- Two a year. The part stands on a robot's neck pan servo and carries the tilt servo, with the head on it.
- Datum: the face of the pan servo's horn, z = 0, turning about z.
- Pan horn: 22 mm across, eight M2 threads on a 16 mm circle, a centre screw.
- Tilt axis: along x at z = 36.5. The tilt servo's horn and idler, with the same screw pattern, face outward at x = ±21.5.
- The tilt servo's case sweeps a 19.4 mm radius below its axis.
- The head tilts from 30° back to 75° forward.
- Load: 2.7 N m at stall on either axis, the tilt through one side only; knocks in falls.

A U with its base on the pan horn and a cheek on either side of the tilt servo supports the head at both ends of its axis. Laser cutting and two folds make it.

The base has room for generous bends: at a 6 mm inside radius, 31 mm stays flat for the 22 mm horn. That radius lets me use 6061-T6, which would crack in a tight fold. The inside width is 43.3 mm, 0.15 mm a side over the servo, and the screws close it.

Each cheek tapers from 24 mm at the base to a round end of 11 mm radius. At stall the driven cheek bears 2.7 N m / 116 mm³ = 23 MPa through the pivot's holes. The same torque twists the base between that cheek and the pan horn, and that sets the sheet's thickness. In 1.52 mm sheet it would be 3 × 2.7 N m / (24 mm × (1.52 mm)²) = 146 MPa in shear, while 6061-T6 yields at about 140 to 160 MPa, with nothing left for knocks. In the 2.28 mm sheet that I use it is 65 MPa, which leaves over half the strength for them. The swinging case stays 17 mm above the horn's face, clear of the screw heads there.

CAD program (FreeCAD, mm):

```python
"""Neck fork."""

import math
import FreeCAD as App
import Part
from FreeCAD import Vector

STOUT = 2.28  # thumbs, hip plates, neck fork
WIDE_BEND = {STOUT: 6}
FOLD_PLAY = 0.15  # a side, between a folded channel and the servo that it slides over; its screws spring it shut
CLEAR = {2: 2.2}  # clearance hole by thread
HUB_HOLE = 8  # over each horn's centre screw
THROUGH = 250  # length of a cut that passes a whole piece
FACE, CIRCLE, SCREW = 21.5, 16, 2  # Dynamixel RX-28
HORN_HOLES = 8
NECK_FORK, NECK_FORK_R = 36.5, 11


def horn_spots():
    return [(CIRCLE / 2 * math.cos(a), CIRCLE / 2 * math.sin(a)) for a in (math.tau * k / HORN_HOLES for k in range(HORN_HOLES))]


def horn_holes(centre, u, v):
    """The horn's screw circle and centre hole, square to the directions u and v."""
    way = u.cross(v)
    start = centre - way * THROUGH
    tools = [Part.makeCylinder(CLEAR[SCREW] / 2, 2 * THROUGH, start + u * x + v * y, way) for x, y in horn_spots()]
    tools.append(Part.makeCylinder(HUB_HOLE / 2, 2 * THROUGH, start, way))
    return tools


t = STOUT  # at stall the tilt servo twists the base
half = NECK_FORK_R + 1
rise = NECK_FORK
r = NECK_FORK_R

cheek = FACE + FOLD_PLAY
outer = cheek + t
top = rise + r

# Folded strip, with its bends
section = [(-cheek, top), (-cheek, t), (cheek, t), (cheek, top), (outer, top), (outer, 0), (-outer, 0), (-outer, top), (-cheek, top)]
profile = Part.makePolygon([Vector(x, -THROUGH, z) for x, z in section])
fork = Part.Face(profile).extrude(Vector(0, 2 * THROUGH, 0))
for x, z, radius in ((outer, 0, WIDE_BEND[t] + t), (cheek, t, WIDE_BEND[t])):
    bends = [e for e in fork.Edges
             if abs(abs(e.CenterOfMass.x) - x) < 1e-4 and abs(e.CenterOfMass.z - z) < 1e-4]
    fork = fork.makeFillet(radius, bends)

# Side outline: a broad foot, tapering in tangent lines to the round ends
knee = t + WIDE_BEND[t] + 1
reach = math.hypot(half, rise - knee)
a = math.atan2(rise - knee, -half) - math.pi / 2 - math.asin(r / reach)
y, z = r * math.cos(a), rise + r * math.sin(a)
sides = Part.makePolygon([Vector(-THROUGH, *p) for p in ((-y, z), (-half, knee), (-half, 0), (half, 0), (half, knee), (y, z))])
crown = Part.Arc(Vector(-THROUGH, y, z), Vector(-THROUGH, 0, top), Vector(-THROUGH, -y, z)).toShape()
outline = Part.Wire(sides.Edges + [crown])
fork = fork.common(Part.Face(outline).extrude(Vector(2 * THROUGH, 0, 0)))

fork = fork.cut(horn_holes(Vector(0, 0, rise), Vector(0, 1, 0), Vector(0, 0, 1)))
fork = fork.cut(horn_holes(Vector(0, 0, 0), Vector(1, 0, 0), Vector(0, 1, 0)))

result = fork
Part.show(result)
```
